On the lower end of a servo motor's shaft, this part drives a sliding plastic block. The shaft's end is the datum: the shaft is 12 mm across up to a 15 mm shoulder at 11 mm, with a flat 5 mm from its axis over the first 10 mm. The block, 23.94 mm wide, 14 mm long and 8 mm high, lies from 1 to 9 mm below the datum and must slide lengthwise, in the direction the flat faces. Everything turns inside a fixed tube of 37 mm bore, with another part 9 mm below the datum. Torque reaches 2.8 N m in both directions and acceleration 12,300 rad/s²; 10,000 are made a year, and the motor must come apart for service.

Fast reversals make inertia costly. In aluminium the hub takes about 0.06 N m to accelerate; the same shape in steel would take 0.17 N m. It is turned from 6061 to 34 mm, which leaves 1.5 mm to the tube.

A milled slot, 24 mm wide and 7 mm deep, takes the block with 0.06 mm of play. It is open at both ends so that the block can slide, and leaves a 5 mm jaw on each side. A chamfered mouth guides the block in when the motor is lowered on.

The 12 mm bore seats the hub against the shaft's shoulder, which fixes its height. An M5 set screw bears on the flat 5.5 mm above the shaft's end, near the flat's middle. Its thread is set with medium thread locker, as the reversals would work a dry screw loose. So it holds against torque both ways and can be undone for service. Its hole keeps 3.5 mm of metal to the slot and 3 mm to the upper face.

The part in CadQuery (millimetres):

```python
"""Motor hub. z = 0 is its lower face, 7.5 mm below the shaft's end; z points up to the motor, and the shaft's flat faces +y."""

import cadquery as cq

EDGE = 0.5
HUB_D, HUB_L, HUB_SLOT, HUB_SLOT_W, HUB_SCREW_Z = 34, 18.5, 7, 24, 13
SHAFT_D = 12

jaw = HUB_SLOT_W / 2
slot = (
    cq.Workplane("XZ")
    .polyline([(-jaw - EDGE, 0), (jaw + EDGE, 0), (jaw, EDGE), (jaw, HUB_SLOT), (-jaw, HUB_SLOT), (-jaw, EDGE)])
    .close()
    .extrude(HUB_D, both=True)
)
screw = cq.Workplane("XZ", origin=(0, 0, HUB_SCREW_Z)).circle(2.5).extrude(-HUB_D)  # M5 for the set screw

hub = (
    cq.Workplane("XY")
    .circle(HUB_D / 2)
    .extrude(HUB_L)
    .faces("<Z").edges().chamfer(EDGE)
    .faces(">Z").workplane().hole(SHAFT_D)
    .faces(">Z").edges().chamfer(EDGE)
    .cut(slot)
    .cut(screw)
)

result = hub
```
